Users of a welding arm plug their own sensors in at the elbow. This part holds the panel socket there.

Requirements, with the forearm level and measured from the elbow's front face:

- The elbow offers two M5 threads, 8 mm deep and 30 mm apart on a level line.
- The socket faces down. Its panel lies 92 mm below the threads, and its centre 25 mm in front of the face, midway between them.
- The socket has an M20 thread, a 25 mm hexagon outside and a 24 mm nut inside. An O-ring under the hexagon needs a flat seat.
- A hand pushes the plug in with up to 100 N.
- It moves with the arm in a dusty welding shop.
- 500 a year.

A socket that faces down from an upright face needs two flat faces at right angles, so one strip with one bend does the job. It is laser cut from 3.04 mm mild steel, bent to a 3 mm inner radius and painted.

The strip is 52 mm wide. The long side is 101 mm, which leaves 9 mm beyond the screw holes. The short side is 43 mm, with a 20.3 mm hole 25 mm from the corner. The socket's hexagon reaches 14.4 mm from its centre, so it sits wholly on flat metal: the bend ends 6 mm from the corner, and the free edge is 18 mm from the hole's centre.

A 100 N push at 25 mm gives 2.5 N m. The long side also has four 6 mm holes, two abreast. They leave 40 mm of width, and the stress there is 2,500 / (40 × 3.04² / 6) = 41 MPa, far below the steel's 235.

CAD program (CadQuery, mm):

```python
"""Harness bracket, drawn lying on its back: z = 0 is the elbow's front face, +Y is down on the arm, and y = 0 is the panel's underside, 92 below the threads."""

import cadquery as cq

SHEET = 3.04

HARNESS_SCREWS = [(45, -96), (75, -96)]

BEND_R = 3
HARNESS_DROP, HARNESS_Y = 92, sum(u for u, _ in HARNESS_SCREWS) / 2

# A bracket with one bend about X. The foot lies on z = 0 toward -Y; the leg's outer face is y = 0.
x0, x1 = -26, 26
foot = HARNESS_DROP + 9
leg = 43
# Holes are (x, distance from that outer corner, diameter).
foot_holes = [*((HARNESS_Y - u, HARNESS_DROP, 5.5) for u, _ in HARNESS_SCREWS), *((u, v, 6) for u in (-14, 14) for v in (35, 60))]
leg_holes = [(0, 25, 20.3)]

bracket = (
    cq.Workplane("YZ", origin=(x0, 0, 0))
    .polyline([(-foot, 0), (0, 0), (0, leg), (-SHEET, leg), (-SHEET, SHEET), (-foot, SHEET)])
    .close()
    .extrude(x1 - x0)
    .edges(cq.selectors.NearestToPointSelector((0, 0, 0)))
    .fillet(BEND_R + SHEET)
    .edges(cq.selectors.NearestToPointSelector((0, -SHEET, SHEET)))
    .fillet(BEND_R)
)

for x, s, d in foot_holes:
    bracket = bracket.cut(cq.Workplane("XY").center(x, -s).circle(d / 2).extrude(SHEET))
for x, s, d in leg_holes:
    bracket = bracket.cut(cq.Workplane("XZ").center(x, s).circle(d / 2).extrude(SHEET))

result = bracket
```
